This is the large belt wheel that rolls a camera mount. It bolts to two clamps on the mount's cross tube and also turns a sensor spindle.

Zero is the clamps' rear face; measure aft, and sideways and up from the roll axis. The belt is HTD 3M, 9 mm wide, guided by flanges on an 18-tooth pinion; we need a 5:1 reduction. M3 screws come through at 9 mm either side, 6.5 mm up and 26.5 mm down, with nuts 4 mm high on this part. Two 3 mm dowels, at 11 mm up and 26.5 mm down on the centre line, set it true. The sensor's 4 mm spindle reaches forward to 3.5 mm, and its fixed bush ends at 16 mm.

Peak torque is 4 N m. Keep it light. 500 a year.

Five to one means 90 teeth, a pitch diameter of 85.9 mm. Peak torque pulls the belt with 4,000 / 43 = 93 N, which a light wheel can carry. At 500 a year I mill it from 15 mm 6061 plate, teeth included, and need no gear tooling.

The rim is 10 mm wide for the 9 mm belt and keeps about 2.25 mm under the tooth grooves. The web is 4 mm thick, so the nuts lie inside the rim. Six spokes, 4 mm wide, join a 32 mm hub that holds the upper screws. The lower screws and a dowel fall between two spokes, so that one window stays solid.

A 12 mm boss rises to 15 mm, 1 mm short of the sensor's bush, and takes the spindle in a 4 mm bore. Its M2 set screw sits at 12.5 mm, above the rim, where a long driver can reach it over the belt.

The model, in FreeCAD:

```python
"""Roll pulley."""

import math
import FreeCAD as App
import Part
from FreeCAD import Vector

M3_HOLE = 3.2
CLAMP_SCREW = 16.5  # from the tube's axis to each screw
CROSS_DROP = 10
CROSS_CLAMP = 9
DOWEL_D = 3
DOWEL_UP = 11
LEAD_IN = 0.4
BELT_PITCH = 3
BELT_LAND = 0.38
ROLL_TEETH = 90
PULLEY_W, PULLEY_WEB, PULLEY_RIM, SPOKES, SPOKE_W = 10, 4, 4, 6, 4
GROOVE_D, GROOVE_DEPTH, TOOTH_ROUND = 1.9, 1.25, 0.3  # HTD 3M
PULLEY_BOSS = 12
PULLEY_BOSS_H = 15
ROLL_HUB_D = 32
SPOKE_ROUND = 3
POT_SHAFT = 4
POT_GRIP_Z = 12.5
SPINDLE_SCREW = (2, 3)


def pitch_radius(teeth):
    return teeth * BELT_PITCH / (2 * math.pi)


CROSS_SCREWS = [(i * CROSS_CLAMP, j * CLAMP_SCREW - CROSS_DROP) for i in (-1, 1) for j in (-1, 1)]
DOWELS = [(0, DOWEL_UP), (0, -CLAMP_SCREW - CROSS_DROP)]


def tip_radius(teeth):
    return pitch_radius(teeth) - BELT_LAND


def groove_radius(teeth):
    return tip_radius(teeth) - GROOVE_DEPTH + GROOVE_D / 2


def polar(radius, angle):
    return Vector(radius * math.cos(angle), radius * math.sin(angle), 0)


def toothed_disc(teeth):
    tip, groove = tip_radius(teeth), groove_radius(teeth)
    step = 2 * math.pi / teeth
    # The rounding's centre, seen from the disc's axis
    round_r = tip - TOOTH_ROUND
    reach = GROOVE_D / 2 + TOOTH_ROUND
    half = math.acos((round_r**2 + groove**2 - reach**2) / (2 * round_r * groove))

    def rounding(side):
        """Points on the land, halfway round and on the groove."""
        land = polar(tip, side * half)
        centre = polar(round_r, side * half)
        to_groove = (Vector(groove, 0, 0) - centre).normalize()
        outward = polar(1, side * half)
        middle = centre + (outward + to_groove).normalize() * TOOTH_ROUND
        return land, middle, centre + to_groove * TOOTH_ROUND

    land_1, middle_1, groove_1 = rounding(-1)
    land_2, middle_2, groove_2 = rounding(1)
    tooth = [
        Part.Arc(land_1, middle_1, groove_1).toShape(),
        Part.Arc(groove_1, Vector(groove - GROOVE_D / 2, 0, 0), groove_2).toShape(),
        Part.Arc(groove_2, middle_2, land_2).toShape(),
        Part.Arc(land_2, polar(tip, step / 2), polar(tip, step - half)).toShape(),
    ]
    edges = [edge.rotated(Vector(0, 0, 0), Vector(0, 0, 1), i * 360 / teeth) for i in range(teeth) for edge in tooth]
    return Part.Face(Part.Wire(edges))


def spoke_windows(teeth, hub_d, holes):
    """Where screws pass between two spokes, the web stays whole."""
    ring = Part.makeCylinder(tip_radius(teeth) - PULLEY_RIM, PULLEY_WEB)
    ring = ring.cut(Part.makeCylinder(hub_d / 2, PULLEY_WEB))
    for i in range(SPOKES):
        spoke = Part.makeBox(teeth, SPOKE_W, PULLEY_WEB, Vector(0, -SPOKE_W / 2, 0))
        ring = ring.cut(spoke.rotated(Vector(0, 0, 0), Vector(0, 0, 1), i * 360 / SPOKES))
    windows = []
    for window in ring.Solids:
        if any(window.isInside(Vector(x, y, PULLEY_WEB / 2), 1e-6, True) for x, y in holes):
            continue
        corners = [e for e in window.Edges if e.BoundBox.ZLength > PULLEY_WEB - 0.01]
        windows.append(window.makeFillet(SPOKE_ROUND, corners))
    return windows


def spoked_pulley(teeth, hub_d, bore, holes, boss_d=0):
    pulley = toothed_disc(teeth).extrude(Vector(0, 0, PULLEY_W))
    pulley = pulley.cut(Part.makeCylinder(tip_radius(teeth) - PULLEY_RIM + 0.5, PULLEY_W, Vector(0, 0, PULLEY_WEB)))
    for window in spoke_windows(teeth, hub_d, holes):
        pulley = pulley.cut(window)
    if boss_d:
        pulley = pulley.fuse(Part.makeCylinder(boss_d / 2, PULLEY_BOSS_H)).removeSplitter()
    pulley = pulley.cut(Part.makeCylinder(bore / 2, PULLEY_BOSS_H))
    top = PULLEY_BOSS_H if boss_d else PULLEY_WEB
    pulley = pulley.cut(Part.makeCone(bore / 2, bore / 2 + LEAD_IN, LEAD_IN, Vector(0, 0, top - LEAD_IN)))
    for x, y in holes:
        pulley = pulley.cut(Part.makeCylinder(M3_HOLE / 2 + 0.1, PULLEY_WEB, Vector(x, y, 0)))
    return pulley


pulley = spoked_pulley(ROLL_TEETH, ROLL_HUB_D, POT_SHAFT, CROSS_SCREWS, PULLEY_BOSS)
for x, y in DOWELS:
    pulley = pulley.cut(Part.makeCylinder(DOWEL_D / 2, PULLEY_WEB, Vector(x, y, 0)))
pulley = pulley.cut(
    Part.makeCylinder(SPINDLE_SCREW[0] / 2, PULLEY_BOSS, Vector(0, 0, POT_GRIP_Z), Vector(1, 0, 0))
)  # M2 set screw, reached past the belt with a long driver

result = pulley
Part.show(result)
```
